A robot's drive wheel and its belt pulley turn together on this axle, which runs in two ball bearing units with 15 mm bores. From the midpoint between the bearings, their inner rings lie from 44.6 to 61.6 mm on both sides and grip by set screws; the wheel's hub runs from −8 to +36 mm and the pulley from −36 to −8 mm, both with 15 mm bores and 5 mm keyways, and the arm's plates leave 24 mm holes from 37.3 to 43.6 mm on each side. The wheel brings up to 400 N upward and 150 N along the floor, the belt pulls 407 N at −18 mm, the torque peaks at 11 N m, and the floor is wet with disinfectant; 20 a year.

Wheel and pulley sit side by side, so a single 63 mm key drives both, in one 5 mm keyway 3 mm deep. The axle is 127.2 mm long and ends 2 mm beyond each bearing ring.

An 18 mm collar, 4 mm long, stops the wheel's hub at +36 mm. It turns freely inside the plate's 24 mm hole. Wheel and pulley go on from the other end.

Wheel load and belt pull together bend the axle with about 12 N m. With the keyway cut, the section has about 259 mm³, so the bending stress is 47 MPa, or about 57 MPa combined with the torque, low for 303 stainless. I choose that steel for the wet floor and because it turns easily. The journals are 14.98 mm, so the bearings slide on by hand. Chamfers of 0.8 mm lead them in. It is turned from bar, then the keyway is milled.

The model, in CadQuery:

```python
"""Axle."""

import cadquery as cq

SEAT_T = 6.35
LEAD_IN = 0.8  # chamfer of shafts and pins
WHEEL_HUB = 44
WHEEL_X = 200
ARM_X, ARM_GAP, ARM_T = 186, 74.5, SEAT_T  # middle of the swing arm, room between its cheeks, their thickness
ARM_IN, ARM_OUT = ARM_X - ARM_GAP / 2 - ARM_T, ARM_X + ARM_GAP / 2 + ARM_T
AXLE_D = 15
AXLE_PLAY = 0.02
AXLE_ENDS = 20
COLLAR_D = 18
COLLAR_L = 4
KEY, KEY_L, KEY_DEPTH, KEY_X = 5, 63, 3, 188  # DIN 6885 A


def axle_profile():
    """Radius and place of the axle's corners, from its inner end outward."""
    end, r, collar = (ARM_OUT - ARM_IN) / 2 + AXLE_ENDS, (AXLE_D - AXLE_PLAY) / 2, WHEEL_X + WHEEL_HUB / 2 - ARM_X
    return [
        (r - LEAD_IN, -end),
        (r, LEAD_IN - end),
        (r, collar),
        (COLLAR_D / 2, collar),
        (COLLAR_D / 2, collar + COLLAR_L),
        (r, collar + COLLAR_L),
        (r, end - LEAD_IN),
        (r - LEAD_IN, end),
    ]


def make_axle():
    profile = axle_profile()
    axle = (
        cq.Workplane("XZ")
        .polyline([(0, profile[0][1]), *profile, (0, profile[-1][1])])
        .close()
        .revolve(360, (0, 0), (0, 1))
    )
    keyway = (
        cq.Workplane("YZ", origin=(AXLE_D / 2, 0, KEY_X - ARM_X))
        .slot2D(KEY_L, KEY, 90)
        .extrude(-KEY_DEPTH)
    )
    return axle.cut(keyway)


result = make_axle()
```
